Needed: the pivot of a folding handle on a hand tool, 20,000 a year. The handle is a fork of two steel straps, one on each side of the tool's body. Take the fork's middle plane as datum.

- Each strap is 3 mm thick, its inner face 8.5 mm from the datum. One has a 6.2 mm hole, the other a 4.7 mm hole.
- The body between them is 16.8 mm thick with a 6.2 mm hole, and must turn freely.
- A disc spring beside the body gives the handle its drag. It works only if the straps stay 17 mm apart, whatever force is used in assembly.
- Torque on the tool tries to spread the straps with about 1 kN.
- Each end may stand up to 3.5 mm outside its strap.
- The joint is permanent; its pin goes in from one side, through the finished body.
- Rain and chain oil.

A plain rivet would pull the straps together as it is set, and the drag would depend on the press. So this one has a shoulder, 6 mm in diameter and 20 mm long: one strap plus the 17 mm gap. It passes the two 6.2 mm holes and seats on the inner face of the far strap. Only the 4.5 mm tail goes through.

The tail has a 3.2 mm hollow that reaches 1.5 mm into the strap. It rolls over to a rim 7 mm across and 0.8 mm high at an estimated 4 kN, which puts only about 140 MPa on the shoulder, so that does not swell and bind. The hollow section holds the 1 kN spreading force at 1,000 / 7.9 = 127 MPa.

Cold heading suits the shape and the number. The steel is soft C10C, so that the tail rolls without splitting, zinc plated beforehand. The domed head is 10.5 mm across and 2.5 mm high.

The model, in FreeCAD:

```python
"""Rivet. A shoulder rivet as set; with a tail, as headed, standing so far out of the lower strap."""

import FreeCAD as App
import Part
from FreeCAD import Vector

STRAP_T = 3
FORK_GAP = 17
RIVET_HEAD_D, RIVET_HEAD, RIVET_RIM = 10.5, 2.5, 0.6
RIVET_D = 6
TAIL_D = 4.5
HOLLOW_D, HOLLOW, CLINCH_D, CLINCH = 3.2, 1.5, 7, 0.8  # the hollow tail is rolled over with little force
FORK_W = FORK_GAP + 2 * STRAP_T
tail = 0

top, shoulder, end = FORK_W / 2, -FORK_GAP / 2, -FORK_W / 2 - (tail or CLINCH)
dome = RIVET_HEAD - RIVET_RIM
dome_r = ((RIVET_HEAD_D / 2) ** 2 + dome**2) / (2 * dome)

head = Part.makeCylinder(RIVET_HEAD_D / 2, RIVET_HEAD, Vector(0, 0, top))
head = head.common(Part.makeSphere(dome_r, Vector(0, 0, top + RIVET_HEAD - dome_r)))
shank = Part.makeCylinder(RIVET_D / 2, top - shoulder, Vector(0, 0, shoulder))

tail_end = Vector(0, 0, end)
rivet = shank.fuse(head).fuse(Part.makeCylinder(TAIL_D / 2, shoulder - end, tail_end))
if not tail:
    rivet = rivet.fuse(Part.makeCylinder(CLINCH_D / 2, CLINCH, tail_end))
rivet = rivet.cut(Part.makeCylinder(HOLLOW_D / 2, HOLLOW - top - end, tail_end)).removeSplitter()
if not tail:
    end_face = min(rivet.Faces, key=lambda f: f.CenterOfMass.z)
    rivet = rivet.makeFillet(CLINCH - 0.1, end_face.Edges)

result = rivet
Part.show(result)
```
